Two people lift a 12.5 kg walking robot by its hips, one at each side. Please design the handle; two are needed a year. It lies on top of a crossbar 12 mm thick that ends 160 mm from the robot's middle. The bar offers two M5 threads, 125 mm from the middle and 16 mm apart fore and aft. The key for the leg screws needs the bar's top free out to 105 mm. The drives reach 228 mm from the middle, and the handle should stand at least 40 mm beyond them. The walkway ends at 325 mm. Count on half the robot's weight, 61 N, lifting at the very tip. Bare hands will hold it.

A flat strip is enough here: 6061 plate, 6 mm thick and 32 mm wide, laser-cut and tumbled so that its edges are kind to the hands. It runs from 112 mm to 278 mm from the robot's middle. That leaves the leg screws free and puts the tip 50 mm beyond the drives.

Lifting pulls the strip up off the bar's end, so it bends at its screws and not at the end of the bar. The lever is 278 − 125 = 153 mm, and 61 N makes 9.3 N m. The two 5.5 mm holes leave 21 mm of width, so the stress is 74 MPa, well below yield for 6061-T6.

The strip's inner end, 13 mm inside the screws, is the heel that it pries on. Each M5 then carries about 390 N. The holes lie 8 mm to either side of the strip's centre line, so one piece fits both ends of the bar.

CAD program (CadQuery, mm):

```python
"""Outrigger."""

import cadquery as cq

CLEAR = {3: 3.4, 4: 4.5, 5: 5.5}
SPAN = 556
OUTRIGGER_W, OUTRIGGER_T, OUTRIGGER_START = 32, 6, 112
OUTRIGGER_SCREW_X, OUTRIGGER_SCREWS = 125, 16

outrigger = (
    cq.Workplane("XY", origin=(OUTRIGGER_START, 0, 0))
    .box(SPAN / 2 - OUTRIGGER_START, OUTRIGGER_W, OUTRIGGER_T, centered=(False, True, False))
    .edges("|Z")
    .fillet(2)
    .faces(">Z")
    .workplane(origin=(OUTRIGGER_SCREW_X, 0, 0))
    .pushPoints([(0, -OUTRIGGER_SCREWS / 2), (0, OUTRIGGER_SCREWS / 2)])
    .hole(CLEAR[5])
)

result = outrigger
```
